At each end of a driverless car a safety laser scanner sits in a steel cage. Two upright cheeks carry the cage's hoops from a back plate. Positions are forward of the end beam's face, heights above the tracks' top.

- The back plate's front is at 6, and it stands from 42 to 178 up. The cheek is welded there, with its inner face 94 from the scanner's centre line.
- Five hoops, 8 thick, are welded to the inner face with their undersides at 10, 88, 126, 164 and 202. Their legs start at 6, and their round fronts reach 185.
- The scanner's axis is at 92, its beam about 45 up. The beam must stay free to 15 degrees behind the straight sideways direction.
- A pallet truck may push the hoops sideways with 500 N.
- 24 a year.

The scanner's view sets the depth. At 15 degrees backward the beam passes the cheek's inner face at 67, so the cheek must end before that. I make it 54 deep, from 6 to 60, which leaves the hoops a long weld and the view 5 mm or more.

Its height runs from the lowest hoop's underside to the top hoop's upper face, 10 to 210, so one plate holds all five in line.

It is laser-cut from 6 mm S235. A 500 N sideways push is worst at the hoops' fronts, 179 from the back plate. Shared by two cheeks, it bends each with 250 x 179 = 44.8 N m if it acts as a plain cantilever. Over the 136 of height that is welded to the back plate, that is 55 MPa; at the openings, halfway out, the lever is 152 and it is 55 too. S235 yields at 235.

Those openings are a slot of 16 x 36 in the lowest gap and a 16 mm hole in each gap above. The laser cuts them in the same run, and they stay clear of the hoops' welds.

CAD program (FreeCAD, mm):

```python
"""Cage cheek. The end beam's face is y = 0 and forward is -y; z is the height, and x = 0 the middle of the plate's thickness."""

import FreeCAD as App
import Part
from FreeCAD import Vector

PLATE = 6
FOOT = 8
HOOP_Z = (88, 126, 164, 202)
HOOP_LOW = 10
CHEEK_L = 54


def slot(y, z, length, width):
    """An upright slot through the plate, centred on y and z."""
    r = width / 2
    h = length / 2 - r
    x = -PLATE
    edges = [
        Part.LineSegment(Vector(x, y + r, z - h), Vector(x, y + r, z + h)).toShape(),
        Part.Arc(Vector(x, y + r, z + h), Vector(x, y, z + h + r), Vector(x, y - r, z + h)).toShape(),
        Part.LineSegment(Vector(x, y - r, z + h), Vector(x, y - r, z - h)).toShape(),
        Part.Arc(Vector(x, y - r, z - h), Vector(x, y, z - h - r), Vector(x, y + r, z - h)).toShape(),
    ]
    return Part.Face(Part.Wire(edges)).extrude(Vector(2 * PLATE, 0, 0))


RIB_H = HOOP_Z[1] - HOOP_Z[0] - FOOT
MID_Y = -PLATE - CHEEK_L / 2

cheek = Part.makeBox(PLATE, CHEEK_L, HOOP_Z[-1] + FOOT - HOOP_LOW, Vector(-PLATE / 2, -PLATE - CHEEK_L, HOOP_LOW))
cheek = cheek.cut(slot(MID_Y, (HOOP_LOW + FOOT + HOOP_Z[0]) / 2, 36, 16))
for z in HOOP_Z[:-1]:
    cheek = cheek.cut(Part.makeCylinder(8, 2 * PLATE, Vector(-PLATE, MID_Y, z + FOOT + RIB_H / 2), Vector(1, 0, 0)))

result = cheek
Part.show(result)
```
